Please design the short shaft that passes a motor's torque from a mitre gear to a spur gear, in a greased and sealed housing.

Datum: the mitre gear's back face, positive toward the spur gear.
- The mitre gear has a 10 mm bore with a 3 mm keyway and reaches from 0 to -13.8. A bearing on its own hub carries this end of the shaft.
- The spur gear has a 12 mm bore with a 4 mm keyway, from 1.7 to 9.7. A loose spacer fills the gap to the mitre gear.
- A 688 bearing (8 mm bore, 5 mm wide) at -36.1 to -41.1 carries the far end and floats in its seat.

The housing leaves room from -41.9 to 12.3. At -18 to -28 the end of the motor's shaft comes within 6.45 mm of this shaft's axis.

It turns at 233 rpm, both ways. A stall gives 7.34 N m, and 520 N on the spur gear. 200 a year.

Strength matters here more than rust, so the shaft is 42CrMo4, turned from bar with its journals ground last.

Its diameters fall from the spur gear's end: 12.01, 10.02, 9.8 and 8.005 mm. That lets it be pressed through the mitre gear from one side until the 12 mm shoulder meets the gear's back. The 9.8 mm waist slips through the bore freely, and passes the motor's shaft with 1.5 mm to spare.

The weakest place in torsion is beside the mitre gear's keyseat, where 8.2 mm of section is left: 16 × 7,340 / (π × 8.2³) = 68 MPa at stall. The keys are square-ended, so they bear over their full length. Both seats face the same way and are milled in one set-up.

A groove 11.5 mm across takes a circlip outside the spur gear, and the shaft ends 2 mm beyond the groove's inner edge.

The part in CadQuery (millimetres):

```python
"""Cross shaft: the mitre gear's back face lies at z = 19.3, and z points to the spur gear."""

import cadquery as cq

FRAME_W = 47.6
PLATE_T = 9.5
OUTER_Y = FRAME_W / 2
INNER_Y = OUTER_Y - PLATE_T
LEAD_IN = 0.3
SEAT_LEAD_IN = 0.5  # length of the taper that leads the 10 mm seat into the mitre gear
B688 = (8, 16, 5, 10.6)
B6801 = (12, 21, 5, 14.9)
JOURNAL_FIT = 0.01  # ground over size where an inner ring, hub or gear is pressed on
SMALL_JOURNAL_FIT = 0.005  # k5, under the 688
END_PLAY = 0.2  # on each side of a floating ring
PLATE_SEAT = B6801[2]  # depth of the seat for the bearing on the mitre gear's hub
PLATE_SEAT_Y = -INNER_Y - PLATE_SEAT
GEAR_FLOOR_Y = 17.2  # floor of the gear bay, round the cross shaft's bearing
CROSS_BACK_Y = GEAR_FLOOR_Y - 2 * END_PLAY  # the 688 floats in its seat
GEAR_POCKET_DEPTH = 3.3
GEAR_FACE = 8
GEAR_BORE = 12
GEAR_Y = GEAR_POCKET_DEPTH - OUTER_Y - 0.5
GEAR_PLAY = 0.15  # between a gear and its circlip
CLIP_Y = GEAR_Y - GEAR_FACE - GEAR_PLAY
SHAFT_END = 2  # from the circlip's inner face
CLIP_12 = (11.5, 1, 1.1, 3.3, 1.8)  # DIN 471: groove, thickness, groove width, lug, ring width
MITRE_KEY = (3, 12, 1.8, 1.4)  # the keys are square-ended and bear over their whole length
GEAR_KEY = (4, 8, 2.5, 1.8)
KEYSEAT_R = 1.3  # a square-ended key's seat runs on past it by its corners
GEAR_KEY_Y = (GEAR_Y + CLIP_Y) / 2
MITRE_LENGTH = 13.8  # through the bore
MITRE_BORE = 10
MITRE_PRESS = 0.02  # of the cross shaft in its gear
MITRE_KEY_Y = PLATE_SEAT_Y + MITRE_LENGTH - MITRE_KEY[1] / 2
JOURNAL_D = GEAR_BORE + JOURNAL_FIT
CROSS_WAIST_D = 9.8


def turned(steps):
    """Solid turned about Z, from (diameter, z) corners."""
    return (
        cq.Workplane("XZ")
        .polyline([(d / 2, z) for d, z in steps])
        .close()
        .revolve(360, (0, 0, 0), (0, 1, 0))
    )


def keyseat(key, shaft_d, z):
    width, length, depth, _ = key
    return (
        cq.Workplane("YZ", origin=(shaft_d / 2 - depth, 0, z))
        .rect(width, length + 2 * KEYSEAT_R)
        .extrude(shaft_d)
        .edges("|X")
        .fillet(KEYSEAT_R)
    )


def gear_end():
    """Corners of a shaft from the gear's seat outward: circlip groove and chamfered end."""
    groove_d, _, groove_w, _, _ = CLIP_12
    d, clip, end = JOURNAL_D, -CLIP_Y, -CLIP_Y + SHAFT_END
    return [(d, clip), (groove_d, clip), (groove_d, clip + groove_w), (d, clip + groove_w), (d, end - LEAD_IN), (d - 2 * LEAD_IN, end), (0, end)]


def cross_shaft_steps():
    """It is pressed through the mitre gear from the spur gear's side, up to its shoulder."""
    d, seat_d, back, toe = B688[0] + SMALL_JOURNAL_FIT, MITRE_BORE + MITRE_PRESS, -CROSS_BACK_Y - B688[2], -PLATE_SEAT_Y - MITRE_LENGTH
    return [(0, back), (d - 2 * LEAD_IN, back), (d, back + LEAD_IN), (d, -CROSS_BACK_Y), (CROSS_WAIST_D, -CROSS_BACK_Y), (CROSS_WAIST_D, toe - SEAT_LEAD_IN),
            (seat_d, toe), (seat_d, -PLATE_SEAT_Y), (JOURNAL_D, -PLATE_SEAT_Y), *gear_end()]


result = (
    turned(cross_shaft_steps())
    .cut(keyseat(MITRE_KEY, MITRE_BORE, -MITRE_KEY_Y))
    .cut(keyseat(GEAR_KEY, GEAR_BORE, -GEAR_KEY_Y))
)
```
